A bare hexagonal shaft, 16 mm across flats, turns at 70 rpm between the two belts of a conveyor. Cover it so that nobody's sleeve or cable catches on it.

Measured from the middle of the conveyor, the inner pulley supports face each other at 120 mm to each side. Each has a 32.3 mm hole in line with the shaft, 2.7 mm deep, before a bearing's fixed outer ring. The turning pulley hub begins at 123 mm.

On one of the two conveyors a pawl passes over the shaft, 19 mm above its axis. The cover carries no load except an occasional knock. It goes in sideways through one support before that side's pulley is fitted. Dry hall; 24 a year.

A plain tube that rests in the two existing holes needs no screws and no bracket. I saw it from drawn 6063 tube, 32 mm outside with a 1 mm wall.

The shaft measures 18.5 mm across its corners, so the 30 mm bore leaves nearly 6 mm all round and the tube can stand still while the shaft turns. At 16 mm radius it also passes about 3 mm beneath the pawl.

The length is 245 mm. Each end then reaches 2.5 mm into its hole and stops 0.5 mm short of the hub. If the tube drifts fully to one side, the other end still has 2 mm of hold. The 0.15 mm radial play lets it slide in by hand. That is why the tube is drawn: extruded tube of this size may be 0.3 mm or more too thick and jam in the hole. It weighs about 64 g, so resting loose in the holes does no harm.

The model, in FreeCAD:

```python
"""Shaft guard. Its ends lie in the inner pulley supports. Z runs along the shaft from one end, 122.5 mm from the middle of the conveyor."""

import FreeCAD as App
import Part
from FreeCAD import Vector

STRUT = 40
HALF = STRUT / 2
TRACK_Y = 150
PULLEY_BEARING = (25, 37, 7)  # 6805
GUARD, GUARD_WALL = 32, 1  # tube round the cross shaft
PULLEY_END = HALF + PULLEY_BEARING[2]
GUARD_LONG = 2 * (TRACK_Y - PULLEY_END) - 1

piece = Part.makeCylinder(GUARD / 2, GUARD_LONG)
bore = Part.makeCylinder(GUARD / 2 - GUARD_WALL, GUARD_LONG + 2, Vector(0, 0, -1))

result = piece.cut(bore)
Part.show(result)
```
